This bearing carries one end of the crankshaft of a wooden walking horse, in a beech plate 5 mm thick with an 8.0 mm hole. The steel journal is 5.92 mm in diameter, and a wooden crank disc turning with it has its back 1.7 mm outside the plate; the shaft needs 0.3 mm of end float here, as the body swells with the seasons. Expect 40 rpm, up to 20 N across the shaft when a leg is held, no lubrication and 600 pieces a year.

Dry running at 40 rpm against steel suits acetal. The pressure is low: 20 N / (6 x 5 mm) = 0.7 MPa.

The body is 8.1 mm across, a 0.1 mm press in the plate's hole, with a 0.3 mm chamfer to start it. Pressing can close the bore by up to 0.1 mm, so it is reamed to 6.1. Once fitted it is 6.0 or a little more, which leaves at least 0.08 mm of play.

A flange 11 mm across stops the bush against the plate and keeps the crank disc off the wood. It is 1.4 mm thick, which leaves the 0.3 mm of float asked for. The bore has a 0.3 mm lead-in at the flange.

The piece is turned and reamed from rod, so that bore, seat and flange run true to each other.

The model, in FreeCAD:

```python
"""Near bush."""

import FreeCAD as App
import Part
from FreeCAD import Vector

PLATE_T = 5
SHAFT_D = 6
SHAFT_END_D = 5
END_FLOAT = 0.3
WOOD_PRESS = 0.1
BUSH_WALL, BUSH_FLANGE = 1, 2.5  # acetal bushes for crankshaft and axles; the flange stands this far round the bore
BUSH_CLOSURE = 0.1  # the crankshaft's bushes are reamed this much over size, as their bores close when they are pressed in
PLATE_GAP = 1.7
STOUT_D = 4
FLOAT = 0.1
LEAD_IN = 0.3
BUSHES = {"Near bush": (SHAFT_D, BUSH_CLOSURE, PLATE_GAP - END_FLOAT),  # bore as fitted, its oversize before pressing, flange
          "Far bush": (SHAFT_END_D, BUSH_CLOSURE, PLATE_GAP - END_FLOAT),
          "Axle bush": (STOUT_D, 0, PLATE_GAP - FLOAT)}  # its bore is sized last: reamed again to H7 after pressing


def bush_sizes(name):
    """Diameters of bore, seat and flange, and the flange's thickness."""
    bore, oversize, flange = BUSHES[name]
    return bore + oversize, bore + 2 * BUSH_WALL + WOOD_PRESS, bore + 2 * BUSH_FLANGE, flange


name = "Near bush"

*sizes, t = bush_sizes(name)
bore, body, flange = (d / 2 for d in sizes)
points = [(bore, -PLATE_T), (body - LEAD_IN, -PLATE_T), (body, LEAD_IN - PLATE_T), (body, 0), (flange, 0), (flange, t),
          (bore + LEAD_IN, t), (bore, t - LEAD_IN)]
profile = Part.makePolygon([Vector(x, 0, z) for x, z in points + points[:1]])
piece = Part.Face(profile).revolve(Vector(0, 0, 0), Vector(0, 0, 1), 360)

result = piece
Part.show(result)
```
